- The edge that holds a breaker's latch until a trip bar turns. Datum: the trip bar's axis; forward is toward the latch (mm).
- Mounting: a flat upright face 3.5 forward of the axis, a 2.5 rivet 7 below it, and a groove 8.2 wide beside the axis.
- The holding edge must lie 8.5 from the axis, 35 degrees above forward.
- The latch is hardened steel, 2 thick. It presses on the edge with 23 N toward the axis and overlaps it by 0.8.
- When the bar turns, the latch slides off and must pass freely over the sear.
- Release force must stay steady over the breaker's life.
- One a breaker: 100,000 a year.

A steady release needs a hard, smooth edge that doesn't wear, and plastic can't give that. The sear is 16MnCr5, 1 thick, pierced and bent in a progressive die. It is then case hardened to 58 HRC, 0.15 deep, and its end is ground. The thin case leaves a tough core.

It is 8 wide, a close fit in the groove, so one rivet is enough to hold it straight. The lower leg lies on the mounting face. Above it the strip bends forward, at an inner radius of 1.5, and runs out along a radius of the trip bar.

That direction does two things. The latch's 23 N points at the axis, so at this edge the bar only has to overcome friction: at 0.15, 23 x 0.15 x 8.5 = 29 N·mm. And nothing stands beyond the edge, so the freed latch passes clear over it.

CAD program (OpenSCAD, mm):

```openscad
// Sear.

$fn = 96;

ARMATURE_T = 2;
// the steel edge on the trip bar that holds the latch
SEAR_R = 8.5;
SEAR_ANGLE = 35;
SEAR_W = 8;
SEAR_T = 1;
SEAR_BEND = 1.5;
PADDLE_T = 3;
ARMATURE_RIVET = -7;
FOOT_R = 1.5;
RIVET_R = 1.3;
eps = 0.01;

function polar(radius, angle) = radius * [cos(angle), sin(angle)];

y = PADDLE_T / 2 + ARMATURE_T;
foot = ARMATURE_RIVET - 4;
edge = polar(SEAR_R, SEAR_ANGLE);
under = edge + polar(SEAR_T, SEAR_ANGLE - 90);
inner = under - polar((under.x - y - SEAR_T) / cos(SEAR_ANGLE), SEAR_ANGLE);

// both faces bend about one centre
bend = inner + SEAR_BEND * [1, -tan((90 - SEAR_ANGLE) / 2)];
bend_steps = 24;
bend_angles = [for (i = [0 : bend_steps]) 180 - i * (90 - SEAR_ANGLE) / bend_steps];

module side() {
    polygon(concat(
        [[y, foot], [y + SEAR_T, foot]],
        [for (a = bend_angles) bend + polar(SEAR_BEND, a)],
        [under, edge],
        [for (i = [bend_steps : -1 : 0]) bend + polar(SEAR_BEND + SEAR_T, bend_angles[i])]
    ));
}

// seen along y: rounded foot and rivet hole
module front() {
    difference() {
        hull() {
            for (x = [-1, 1])
                translate([x * (SEAR_W / 2 - FOOT_R), foot + FOOT_R])
                    circle(FOOT_R);
            translate([-SEAR_W / 2, 0])
                square([SEAR_W, SEAR_R]);
        }
        translate([0, ARMATURE_RIVET])
            circle(RIVET_R);
    }
}

intersection() {
    rotate([90, 0, 90])
        linear_extrude(SEAR_W + 2 * eps, center = true)
            side();
    rotate([90, 0, 0])
        linear_extrude(2 * SEAR_R, center = true)
            front();
}
```
